This is the gripping end of a sliding vise frame at the right of a workbench, 1,500 a year. Depths are back from the bench's front edge, heights down from the top.

Your left face closes on the bench's front boards. The slab, 60 thick, starts 137 back, and you slide under it. A fixed runner, 40 wide and centred 95 back, has its top 97 down.

The frame's front piece, 0 to 45 back and 105 high, joins you at the corner. It has three of five equal fingers, 26 wide from your left face, and two 10 mm holes, 26 deep, 75 from that face, 22 and 70 down. A runner 205 to 245 back is screwed under you, flush at 105 down, with a 20 thick lap and screws 30 and 75 from your left face. A 15 thick cover, 45 to 135.5 back, laps 15 onto the top of your right edge.

Travel is 142. The screw pushes the frame with up to 7.1 kN.

The jaw must pass the push from front piece and back runner to the work while it slides under a fixed slab. It is beech, 100 thick in the direction of the push and 105 high, routed from one block.

Behind 136 mm the top is cut down by 60.25, which leaves a heel that runs beneath the slab with 0.25 mm of play. The heel reaches 270 back, far enough to take the runner in a notch underneath. An 8.25 deep groove rides on the fixed runner and guides the jaw.

Two fingers fit between the front piece's three. Even with the whole 7.1 kN on the front piece, the four glued faces, 45 × 26 mm each, see only 1.5 MPa. Two dowels locate the rest of the joint.

A ledge 15 deep carries the cover's end. The gripping face's top edge is rounded 3 mm.

The part in CadQuery (millimetres):

```python
"""Moving jaw. Only its fingers and dowels take glue; the rest of its end lies dry on the frame's front piece.

x runs forward from the heel's end, 270 back from the bench's front edge; y runs right from the gripping face; z = 0 is the top.
Names that end in _X are places counted forward from the bench's back edge.
"""

import cadquery as cq

FRAME_H = 92
EDGE_R = 3
BACK_RAIL_T, WELL_W = 20, 164
BOARD_W = 87
SLAB_T = 60
FRONT_W = 92
STRIP_W = 45
SLAB_X = BACK_RAIL_T + WELL_W
MIDDLE_X = SLAB_X + BOARD_W
FRONT_X = MIDDLE_X + BOARD_W
STRIP_X = FRONT_X + FRONT_W
FIT = 0.2
RUN = 0.5
DOWEL_D, DOWEL_L, DOWEL_DROPS = 10, 50, (22, 70)
VISE_H = 105
TAIL_X = 400
MOVING_JAW_T, JAW_HEEL_X, JAW_DOWEL_Y = 100, 225, 75
FINGER_T, JAW_FINGER_W = VISE_H / 5, 26  # both corners of the frame are finger-jointed
COVER_T = 15
COVER_LEDGE = 15
SLIDE = 1
RUNNER_X = 250
RUNNER_W = 40
RUNNER_LAP = 20
RUNNER_SCREW_YS = (30, 75, 338)
GUIDE_W = 40
GUIDE_DROP = 5
FINGER_ZS, FINGER_SLOT = [-FINGER_T * (i + 0.5) for i in range(5)], FINGER_T + FIT / 2
OUTER_FINGERS = FINGER_ZS[::2]


def groove(corner, *size):
    """A square groove or rebate, from its least corner."""
    return cq.Workplane("XY", origin=corner).box(*size, centered=False)


def runner_seat(part, x0, y0, length):
    """The back runner is screwed into this notch, so that the frame can be taken off the bench."""
    notch = groove((RUNNER_X - x0 - FIT / 2, 0, -VISE_H), RUNNER_W + FIT, length, RUNNER_LAP)
    screws = (
        cq.Workplane("XY", origin=(0, 0, RUNNER_LAP - VISE_H))
        .pushPoints([(RUNNER_X + RUNNER_W / 2 - x0, y - y0) for y in RUNNER_SCREW_YS if 0 < y - y0 < length])
        .circle(3.5 / 2)
        .extrude(21)
    )
    return part.cut(notch).cut(screws)


body, heel = STRIP_X - JAW_HEEL_X, FRONT_X + SLIDE - JAW_HEEL_X
jaw = (
    groove((0, 0, -VISE_H), body + STRIP_W, MOVING_JAW_T, VISE_H)
    .cut(groove((0, 0, -SLAB_T - RUN / 2), heel, MOVING_JAW_T, SLAB_T + RUN))  # the heel runs under the slab
    .cut(groove((body, JAW_FINGER_W, -VISE_H), STRIP_W, MOVING_JAW_T, VISE_H))
)
for z in OUTER_FINGERS:
    jaw = jaw.cut(groove((body, 0, z - FINGER_SLOT / 2), STRIP_W, JAW_FINGER_W, FINGER_SLOT))

jaw = (
    jaw.faces(">Z").edges("<Y").fillet(EDGE_R)
    .cut(groove((heel, MOVING_JAW_T - COVER_LEDGE - FIT, -COVER_T), FRONT_W, COVER_LEDGE + FIT, COVER_T))
    .cut(
        groove(
            (TAIL_X - JAW_HEEL_X - (GUIDE_W + SLIDE) / 2, 0, -VISE_H),
            GUIDE_W + SLIDE,
            MOVING_JAW_T,
            VISE_H - FRAME_H - GUIDE_DROP + RUN / 2,
        )
    )
)
jaw = runner_seat(jaw, JAW_HEEL_X, 0, MOVING_JAW_T)

dowel_holes = (
    cq.Workplane("YZ", origin=(body, 0, 0))
    .pushPoints([(JAW_DOWEL_Y, -drop) for drop in DOWEL_DROPS])
    .circle(DOWEL_D / 2)
    .extrude(-(DOWEL_L / 2 + 1))
)

result = jaw.cut(dowel_holes)
```
